The rear half of a concrete mixer's drum: it holds the mix, carries the gear ring and turns on a hub in its floor. Origin: where the drum's axis crosses the tilt axis.

- Hub: a 70 mm steel tube on the axis, from 246 to 166 mm behind the origin, to be welded in. It puts 5.8 kN into the floor, in the floor's plane.
- Inside, a welded cap 288 mm across needs flat floor under its edge; the hollow beneath must breathe.
- Gear ring: bore 300 mm radius; seat 62 mm ahead, in a recess of 327 mm radius; ten M8 threads at 312 mm radius.
- Two blades, opposite each other, each on an M8 bolt at 220 mm radius with an 8 mm square neck.
- Carrier tube behind: its near face is 255 mm back, then bends forward at 144 mm inner radius, centred 192 mm out and 111 mm back.
- Capacity: at least 58 L. Batch 1,500 N, wet gravel.
- 20,000 a year.

At 20,000 a year a drawn bowl beats a rolled and welded one, and it has no seam for the gravel to work on. I use DC01, 1.5 mm thick, drawn in two steps.

The wall has 291 mm inner radius. With the flange's 6 mm outer bend it still passes the gear ring's bore. The flange reaches 326 mm, inside the ring's recess, and takes ten 9 mm holes, so the wall itself is not pierced for the ring.

The floor lies 240 mm back, 13.5 mm clear of the carrier. It is flat to 144 mm radius for the cap, then rises at 42° and runs into the wall through a 105 mm radius. A square corner would hit the carrier's bend. The bowl holds about 67 L.

Holes come after forming: 70.4 mm for the hub, 12 mm for the blade bolts, whose square necks measure 11.3 mm across corners, and a 4 mm vent at 60 mm radius. Hub and cap are welded in before powder coating.

The part in CadQuery (millimetres):

```python
"""Bowl."""

from math import cos, radians, sin, tan
import cadquery as cq

SHEET = 3
M8_CLEAR = 9
WASHER_T = 1.6
DRUM_T = 1.5
DRUM_R = 291
FLANGE_R, FLANGE_BEND, SEAT_Z = 326, 7.5, 62
SCREWS, SCREW_R, SCREW_START = 10, 312, 18
KNEE_BEND = 20
FLOOR_Z, FLOOR_R, DISH, CORNER_R = -240, 152, 42, 105  # dished floor
PAD_VENT, PAD_VENT_R = 4, 60  # the hollow under the welded cap breathes through the floor
BLADE_R = 220
BLADE_HOLE = 12
SEAL_GAP = WASHER_T
CONE_Z = SEAT_Z + DRUM_T + SEAL_GAP
HUB_D = 70
FLOOR_HOLE = HUB_D + 0.4


def dish_z(r):
    return FLOOR_Z + (r - FLOOR_R) * tan(radians(DISH))


def bowl_line(out):
    """The bowl from the floor's hole to the flange's edge, so far out from its inside:
    the ends of its straight runs, with a bend between each run and the next."""
    floor, wall, flange, dish = FLOOR_Z - out, DRUM_R + out, SEAT_Z + DRUM_T - out, radians(DISH)
    knee_r, corner_z = FLOOR_R + out * tan(dish / 2), dish_z(wall) - out / cos(dish)
    knee = (KNEE_BEND + out) * tan(dish / 2)
    corner = (CORNER_R + out) * tan(radians(90 - DISH) / 2)
    bend = FLANGE_BEND - out
    return [
        (FLOOR_HOLE / 2, floor),
        (knee_r - knee, floor),
        (knee_r + knee * cos(dish), floor + knee * sin(dish)),
        (wall - corner * cos(dish), corner_z - corner * sin(dish)),
        (wall, corner_z + corner),
        (wall, flange - bend),
        (wall + bend, flange),
        (FLANGE_R, flange),
    ]


def draw(profile, points):
    """Straight runs joined by tangent bends, from the first point on."""
    profile = profile.lineTo(*points[1])
    for bend_end, run_end in zip(points[2::2], points[3::2]):
        profile = profile.tangentArcPoint(bend_end, relative=False).lineTo(*run_end)
    return profile


inside = bowl_line(0)
outside = bowl_line(DRUM_T)[::-1]

profile = draw(cq.Workplane("XZ").moveTo(*inside[0]), inside)
profile = draw(profile.lineTo(*outside[0]), outside)
bowl = profile.close().revolve(360, (0, 0, 0), (0, 1, 0))

# the holes for the flange's screws and the blades
screws = (
    cq.Workplane("XY", origin=(0, 0, CONE_Z))
    .polarArray(SCREW_R, SCREW_START, 360, SCREWS)
    .circle(M8_CLEAR / 2)
    .extrude(-FLANGE_BEND)
)
blade_hole = (
    cq.Workplane(
        cq.Plane(
            origin=(BLADE_R, 0, dish_z(BLADE_R)),
            xDir=(0, 1, 0),
            normal=(-sin(radians(DISH)), 0, cos(radians(DISH))),
        )
    )
    .circle(BLADE_HOLE / 2)
    .extrude(SHEET, both=True)
)
pad_vent = (
    cq.Workplane("XY", origin=(0, PAD_VENT_R, FLOOR_Z))
    .circle(PAD_VENT / 2)
    .extrude(SHEET, both=True)
)

result = (
    bowl.cut(screws)
    .cut(blade_hole)
    .cut(blade_hole.rotate((0, 0, 0), (0, 0, 1), 180))
    .cut(pad_vent)
)
```
